The rotor of a 200 W servo motor needs its shaft, 200,000 a year. Datum: the motor's mounting face, z rearward.
- Customer's coupling: 11 h6, ending at z −30, with an M4 thread 8 deep.
- Lip seal: runs on diameter 14, z 0.5 to 3.5.
- Front bearing: bore 15, z 5.2 to 14.2.
- Rotor pack with its end rings: bore 14, z 16.15 to 45.35, fitted from the rear.
- Rear bearing: bore 10, z 49.5 to 57.5, fitted from the rear.
- Encoder hub: bore 8, pushed against the rear bearing's inner ring by an M3 screw; its inside ends at z 64.7.
- Loads: 245 N radial at z −15, 98 N axial, 1.91 N m either way, up to 6,000 rpm.

The rotor pack and the bearings are centred by this piece, so it is turned from C45 bar and then ground between 60° centres left in both ends. A mere deburring chamfer, 0.15 wide round each thread, would be no seat for them, and a burr from the tap would spoil the running. So the cones open to 6.7 mm at the M4 and 5.3 mm at the M3, and are cut after tapping. The M4's cone is 2.3 deep, so its thread goes 10.4 deep and 8 mm of it remains. At the M3, the hub's 8 mm long screw still holds in 3.5 mm of thread.

Diameters fall from a single 18 mm collar toward each end, so every part slides on from its own side. The collar stops the front bearing on one face and the rotor pack on the other. The pack's seat is knurled to 14.09 for its 14 bore and carries the torque without a key. Bearing journals are 15.01 and 10.01, a light press. Reliefs 0.2 deep at the shoulders let the grinding wheel run out.

The seal's lip rubs on the 14 mm land at up to 4.4 m/s, which calls for about 55 HRC. Plain C45 bar is far softer, near 200 HB, so the lip would wear a groove and leak. The land is therefore induction-hardened to 55 HRC from z 0 to 4, before it is ground, and deep enough that at least 0.3 of hard skin is left after grinding.

The 11 mm end blends into the seal's land with a 1.5 radius. Just before it, the load has a lever of 11.4 mm: 21 MPa of bending, or about 25 with peak torque, which is low for C45. The tail ends at z 64.2, 0.5 short of the hub's inside, so the M3 screw clamps the bearing and not the shaft's end.

The part in OpenSCAD (millimetres):

```openscad
// Shaft.

$fn = 96;
eps = 0.01;

SHAFT_D = 11;
SHAFT_OUT = 30;
SHAFT_PLAY = 0.005;
END_THREAD = 4;
END_THREAD_DEPTH = 10.4;  // from the end face; the centre takes 2.3 of it and leaves 8 of thread
LEAD_IN = 0.4;
BEARING_GRIP = 0.01;
FRONT_BEARING = [15, 20.4, 21, 32, 9];  // 6002: bore, over the inner ring, inside the outer ring, outside, width
REAR_BEARING = [10, 15.1, 15.7, 26, 8];  // 6000
SEAL_D = 14;  // induction-hardened to 55 HRC from z 0 to 4, before grinding
WAVE_HIGH = 1.6;
WAVE_Z = 3.6;
FRONT_BEARING_Z = WAVE_Z + WAVE_HIGH;
COLLAR_Z = FRONT_BEARING_Z + FRONT_BEARING[4];
REAR_BEARING_Z = 49.5;
REAR_SEAT_Z = REAR_BEARING_Z + REAR_BEARING[4];  // rear face of the rear bearing, where the encoder hub bears
SHEETS = 70;
SHEET_T = 0.35;
STACK = SHEETS * SHEET_T;
STACK_Z = 18.5;
CORE_SHEETS = 72;
CORE_L = CORE_SHEETS * SHEET_T;
CORE_Z = STACK_Z + (STACK - CORE_L) / 2;
CORE_BORE = 14;
KNURL_GRIP = 0.09;
BALANCE_T = 2;
STEP_Z = -3;  // the shaft end blends into the seal land
STEP_R = 1.5;
COLLAR_D = 18;
SPACER_D = 13;
TAIL_D = 8;
TAIL_PLAY = 0.01;
TAIL_Z = 64.2;
COLLAR_END_Z = CORE_Z - BALANCE_T;
KNURL_END_Z = CORE_Z + CORE_L + BALANCE_T + 0.8;
JOURNAL_END_Z = REAR_SEAT_Z - 0.3;
NECK_W = 1.1;  // grinding reliefs
NECK_DEPTH = 0.2;
TAIL_THREAD = 3;
TAIL_THREAD_DEPTH = 7.5;
END_CENTRE_D = 6.7;  // mouths of the centres, cut after tapping
TAIL_CENTRE_D = 5.3;

function lean(length, angle) = length * tan(angle);

// A blind tapped hole with its drill point; +z points into the metal.
module tapped_hole(thread, pitch, thread_depth, drill_depth) {
    core = (thread - pitch) / 2;
    rotate_extrude()
        polygon([
            [0, -eps], [thread / 2, -eps], [thread / 2, thread_depth],
            [core, thread_depth], [core, drill_depth],
            [0, drill_depth + lean(core, 20)]
        ]);
}

// 60 degree centre
module centre(mouth) {
    translate([0, 0, -eps])
        cylinder(h = 2.5 + eps, r1 = mouth / 2 + lean(eps, 30), r2 = mouth / 2 - lean(2.5, 30));
}

// Fillet between the shaft end and the slope up to the seal land.
function step_blend(end, land, steps = 16) =
    let (
        turn = atan2(land - end, STEP_R),
        z = STEP_Z - STEP_R * tan(turn / 2)
    )
    [for (i = [0 : steps])
        let (a = turn * i / steps)
        [end + STEP_R * (1 - cos(a)), z + STEP_R * sin(a)]];

// From the tip to the collar.
function shaft_front_outline() =
    let (
        end = (SHAFT_D - SHAFT_PLAY) / 2,
        land = SEAL_D / 2,
        journal = (FRONT_BEARING[0] + BEARING_GRIP) / 2,
        collar = COLLAR_D / 2
    )
    concat(
        [[end - LEAD_IN, -SHAFT_OUT], [end, LEAD_IN - SHAFT_OUT]],
        step_blend(end, land),
        [
            [land, STEP_Z + STEP_R],
            [land, WAVE_Z + LEAD_IN],
            [journal, FRONT_BEARING_Z],
            [journal, COLLAR_Z - NECK_W],
            [journal - NECK_DEPTH, COLLAR_Z - NECK_W],
            [journal - NECK_DEPTH, COLLAR_Z],
            [collar - 0.3, COLLAR_Z],
            [collar, COLLAR_Z + 0.3]
        ]
    );

// From the collar to the encoder's end.
function shaft_rear_outline() =
    let (
        seat = (CORE_BORE + KNURL_GRIP) / 2,
        spacer = SPACER_D / 2,
        journal = (REAR_BEARING[0] + BEARING_GRIP) / 2,
        tail = (TAIL_D - TAIL_PLAY) / 2
    )
    [
        [COLLAR_D / 2, COLLAR_END_Z],
        [seat - NECK_DEPTH, COLLAR_END_Z],
        [seat - NECK_DEPTH, COLLAR_END_Z + 0.6],
        [seat, COLLAR_END_Z + 0.6],
        [seat, KNURL_END_Z],
        [spacer, KNURL_END_Z + 1.5],
        [spacer, REAR_BEARING_Z],
        [journal - NECK_DEPTH, REAR_BEARING_Z],
        [journal - NECK_DEPTH, REAR_BEARING_Z + NECK_W],
        [journal, REAR_BEARING_Z + NECK_W],
        [journal, JOURNAL_END_Z - LEAD_IN],
        [journal - LEAD_IN, JOURNAL_END_Z],
        [tail, JOURNAL_END_Z],
        [tail, TAIL_Z - LEAD_IN],
        [tail - LEAD_IN, TAIL_Z]
    ];

module shaft() {
    difference() {
        rotate_extrude()
            polygon(concat(
                [[0, -SHAFT_OUT]],
                shaft_front_outline(),
                shaft_rear_outline(),
                [[0, TAIL_Z]]
            ));

        translate([0, 0, -SHAFT_OUT]) {
            tapped_hole(END_THREAD, 0.7, END_THREAD_DEPTH, END_THREAD_DEPTH + 2.5);
            centre(END_CENTRE_D);
        }

        translate([0, 0, TAIL_Z]) rotate([180, 0, 0]) {
            tapped_hole(TAIL_THREAD, 0.5, TAIL_THREAD_DEPTH, TAIL_THREAD_DEPTH + 2);
            centre(TAIL_CENTRE_D);
        }
    }
}

shaft();
```
